A bought collision sensor has to go on the end of a welding robot's wrist, and the two do not fit each other. Design the piece between; 400 a year. Datum: the wrist's tool face, measured outward.

Wrist side: a 54.96 mm spigot, 3 mm high, round a 45 mm bore; six M4 threads, 10 mm deep, on a 63 mm circle. The flange is 74 mm across. A zero mark in its rim, 16 mm behind the face, must stay visible; seen from outside, it lies 60 degrees anticlockwise of the pin described below. A fixed cap begins 23 mm behind the face.

Sensor side: a 71.96 mm spigot, 9.3 mm long, up to an 80 mm body. A vee groove, 1.5 mm deep, runs round it 5.3 mm from its end. It must be drawn home and be removable from the side.

A 4 mm diamond pin, 3.97 mm across its lands, stands 12.9 mm out of the tool face on the 63 mm circle, midway between two threads, and must set the sensor's angle too. An 18 mm cable passes through. Peak torque is 15 N m, amid spatter.

The piece is a ring with a pilot on each side. I turn it from 6061-T6, as weight at the end of the wrist costs torque, and black-anodise it.

A 9 mm floor lies between flange and sensor. It has a 55 mm recess for the wrist's spigot and a 45 mm bore for the cable. Six M4 heads sink 5 mm into it, so the sensor can seat flat; 4 mm stays under each head. The 4 mm pin hole goes right through, and the pin still enters the sensor by 3.9 mm. One pin thus sets both angles.

The sensor sits in a 72 mm socket, 9 mm deep. Six radial M4 threads stand 14 mm out from the tool face, 0.3 mm nearer the wrist than the groove. Cone-point screws therefore bear on one flank and pull the sensor home.

Outside it is 84 mm, which leaves 6 mm of wall for those threads. A skirt reaches 21 mm back over the flange, 2 mm short of the cap, and a 5 mm window in it shows the zero mark.

The part in CadQuery (millimetres):

```python
"""Torch adapter. z runs outward along the wrist's last axis; the tool face lies at z = 100."""

import math
import cadquery as cq


def polar(r, angle):
    return r * math.cos(math.radians(angle)), r * math.sin(math.radians(angle))


def circle_of(count, pcd, start=0):
    return [polar(pcd / 2, start + 360 * k / count) for k in range(count)]


def radial_face(r, angle, z):
    return cq.Plane(origin=(*polar(r, angle), z), xDir=(0, 0, 1), normal=(*polar(1, angle), 0))


CLEARANCE = {3: 3.4, 4: 4.5, 5: 5.5, 6: 6.6, 8: 9, 10: 11}

FLANGE_OUT = 100
FLANGE_BORE, FLANGE_SPIGOT, FLANGE_D, FLANGE_SCREWS = 45, (55, 3), 74, circle_of(6, 63)
TORCH_DOWEL = (4, 20)
FLANGE_DOWEL_AT = [polar(31.5, 30)]
J6_MARK_Z = 84
ADAPTER_D, ADAPTER, ADAPTER_SOCKET, ADAPTER_SCREWS = 84, (79, 118), (72, 9), range(30, 360, 60)
SENSOR_SET_Z = 114

ADAPTER_PROFILE = [(FLANGE_D / 2 + 0.5, ADAPTER[0]), (ADAPTER_D / 2 - 1, ADAPTER[0]), (ADAPTER_D / 2, ADAPTER[0] + 1), (ADAPTER_D / 2, ADAPTER[1] - 1), (ADAPTER_D / 2 - 1, ADAPTER[1]),
                   (ADAPTER_SOCKET[0] / 2 + 0.5, ADAPTER[1]), (ADAPTER_SOCKET[0] / 2, ADAPTER[1] - 0.5), (ADAPTER_SOCKET[0] / 2, ADAPTER[1] - ADAPTER_SOCKET[1]),
                   (FLANGE_BORE / 2, ADAPTER[1] - ADAPTER_SOCKET[1]), (FLANGE_BORE / 2, FLANGE_OUT + FLANGE_SPIGOT[1] + 0.5), (FLANGE_SPIGOT[0] / 2, FLANGE_OUT + FLANGE_SPIGOT[1] + 0.5),
                   (FLANGE_SPIGOT[0] / 2, FLANGE_OUT + 0.4), (FLANGE_SPIGOT[0] / 2 + 0.4, FLANGE_OUT), (FLANGE_D / 2 + 0.5, FLANGE_OUT)]

adapter = cq.Workplane("XZ").polyline(ADAPTER_PROFILE).close().revolve(360, (0, 0, 0), (0, 1, 0))

# screw and dowel holes in the socket's floor
socket_floor = cq.Workplane("XY", origin=(0, 0, ADAPTER[1] - ADAPTER_SOCKET[1]))
adapter = (
    adapter.copyWorkplane(socket_floor)
    .pushPoints(FLANGE_SCREWS)
    .cboreHole(CLEARANCE[4], 7.5, 5)
    .copyWorkplane(socket_floor)
    .pushPoints(FLANGE_DOWEL_AT)
    .hole(TORCH_DOWEL[0])
)

# M4 set screws
for angle in ADAPTER_SCREWS:
    adapter = adapter.cut(cq.Workplane(radial_face(ADAPTER_D / 2, angle, SENSOR_SET_Z)).circle(4 / 2).extrude(-6.5))

# shows the flange's mark
adapter = adapter.cut(cq.Workplane(radial_face(ADAPTER_D / 2, 90, J6_MARK_Z)).circle(5 / 2).extrude(-5))

result = adapter
```
